- Two jobs on a motor's hollow shaft: set the preload of the bearings, and carry the magnet ring that an angle sensor reads.
- Datum: the shaft's rear end, heights toward the bearing.
- Shaft: M25 x 0.5 thread up to 2.4, a relief to 3.4, then a plain journal of 24.98.
- Bearing's inner ring: face at 5.1, 25 to 27.2 mm across.
- Wave washer between nut and bearing: 25.2 x 27.6, 0.5 thick, 1.2 high when free. It should work 0.1 mm short of flat.
- Magnet ring: 27 x 33 x 3.5, brittle, lower face at 0, true to the shaft.
- A fixed bore of 34 mm surrounds it from 2.1 up.
- The nut is tightened from the rear, before the magnet ring goes on.
- From 20 to 100 °C; 1,500 a year.

The height follows from the washer: 5.1 less 0.6 leaves 4.5 mm. The fitter runs the nut up until the washer is flat and backs off a fifth of a turn, which at 0.5 pitch is the 0.1 mm wanted. Removable thread locker, put on the thread beforehand, then cures and holds the nut there: if it crept, the preload would change and the magnet ring would turn on the shaft, so that the sensor read a false angle.

A thread centres poorly, and the magnet ring must run true. So only the first 2.7 mm are threaded; above them a plain 25 mm bore runs on the journal with 0.02 play.

I turn it from 6061-T6, which leaves the magnet's field alone but grows with heat: 27 x 0.000023 x 80 = 0.05 mm. The ring's seat is therefore 26.92, so it can't burst the brittle ring. A stop, 28.6 across and 0.2 high, sets the ring's height and leaves room outside it for a bed of soft glue.

The flange is 33 mm across, clear of the housing by 0.5, and 0.8 thick. Four round notches in its rim take a pin spanner from the rear. Seat, pilot and thread are cut in one chucking.

The part in build123d (millimetres):

```python
"""Ring nut. Sets the bearings' preload and carries the encoder ring; z = 0 is its lower face."""

from build123d import *

EDGE = 0.3  # outer edges and lead-ins
SEAM_EDGE = 0.2
BEARING_BORE = 25
LOWER_BEARING_Z = 15
NUT_THREAD = 25
NUT_PITCH = 0.5
SHAFT_END_Z = 9.9
WASHER_T = 0.5
WASHER_GAP = WASHER_T + NUT_PITCH / 5
NUT_D, NUT_H = 33, LOWER_BEARING_Z - WASHER_GAP - SHAFT_END_Z
NUT_SLOTS, NUT_SLOT_D, NUT_SLOT_AT = 4, 3, 16.7  # for a tubular pin spanner
ENCODER_BORE = 27
ENCODER_H = 3.5
ENCODER_Z = SHAFT_END_Z
ENCODER_PLAY = 0.08  # the seat stays dry, and the nut grows into this play by 0.05 at 100 C
ENCODER_STOP_D, ENCODER_GLUE = 28.6, 0.2  # outside the stop, a bed of silicone glue holds the ring's upper face
NUT_SHOULDER = ENCODER_Z + ENCODER_H - SHAFT_END_Z
UP = (Align.CENTER, Align.CENTER, Align.MIN)


def half_section(*corners):
    """The sketch of a turned piece, from corners (diameter, z) or (diameter, z, chamfer)."""
    with BuildSketch() as sketch:
        Polygon(*[(c[0] / 2, c[1]) for c in corners], align=None)
        for d, z, size in (c for c in corners if len(c) == 3):
            chamfer(sketch.vertices().sort_by_distance((d / 2, z, 0))[0], size)
    return Plane.XZ * sketch.sketch


seat_d, flange = ENCODER_BORE - ENCODER_PLAY, NUT_SHOULDER + ENCODER_GLUE
with BuildPart() as nut:
    revolve(half_section(
        (NUT_THREAD, 0), (seat_d, 0, EDGE), (seat_d, NUT_SHOULDER), (ENCODER_STOP_D, NUT_SHOULDER), (ENCODER_STOP_D, flange),
        (NUT_D, flange, SEAM_EDGE), (NUT_D, NUT_H, SEAM_EDGE), (BEARING_BORE, NUT_H, SEAM_EDGE)), Axis.Z)
    with Locations((0, 0, flange)), PolarLocations(NUT_SLOT_AT, NUT_SLOTS):
        Cylinder(NUT_SLOT_D / 2, NUT_H - flange, align=UP, mode=Mode.SUBTRACT)

result = nut.part
```
